The flat lower end of an upright steam boiler has the fire beneath it and water above. It closes a shell of 290 mm outside and 278 mm inside diameter, to which it is welded from outside. Relief pressure is 11 bar, and every boiler is tested with water at 22 bar. From the centre of the shell, 37 fire tubes of 20 mm outside diameter must pass through, all above a gas opening 222 mm wide and 214 mm long with 70 mm corners, centred 19 mm to the left. The fire's casing ends 115 mm to the right. A 15 mm drain pipe must empty the water space completely and pass down outside that casing. The yearly number is 300.

At 22 bar a flat plate this wide needs staying, and the welded tubes do it. The widest unstayed strip, between the tubes and the shell, is 51 mm. As a clamped strip in 10 mm plate it sees 2.2 × 51² / (2 × 10²) = 29 MPa, before the local rise at the drain hole. The material is S235.

The disc is 302 mm across, so a 6 mm ledge outside the shell takes the weld. The tube holes form a hexagon with three rings at 30 mm pitch. That keeps 9.8 mm of metal between holes and all tubes over the gas opening. They are drilled and reamed to 20.2 mm after the disc is laser-cut, for an even fit before welding.

The drain hole, 15.2 mm, lies 128 mm to the right. There the pipe clears the casing by 5.5 mm and the shell's inside by 3.5.

CAD program (CadQuery, mm):

```python
"""Lower tube sheet."""

from math import cos, radians, sin
import cadquery as cq

SHEET_D = 302
SHEET_T = 10
FIRE_PITCH = 30
FIRE_RINGS = 3
FIRE_HOLE = 20.2
SPIGOT_PLAY = 0.2
LEG_R = 128
WIDE_D = 15


def polar(r, angle, x=0, y=0):
    return x + r * cos(radians(angle)), y + r * sin(radians(angle))


RINGS = range(-FIRE_RINGS, FIRE_RINGS + 1)
FIRE_TUBES = [polar(i * FIRE_PITCH, 30, 0, j * FIRE_PITCH) for i in RINGS for j in RINGS if i + j in RINGS]  # 37, in a hexagon


def make_upper_sheet():
    return (
        cq.Workplane("XY")
        .circle(SHEET_D / 2)
        .extrude(SHEET_T)
        .pushPoints(FIRE_TUBES)
        .circle(FIRE_HOLE / 2)
        .cutThruAll()
    )


sheet = (
    make_upper_sheet()
    .pushPoints([(LEG_R, 0)])
    .circle((WIDE_D + SPIGOT_PLAY) / 2)
    .cutThruAll()
)

result = sheet
```
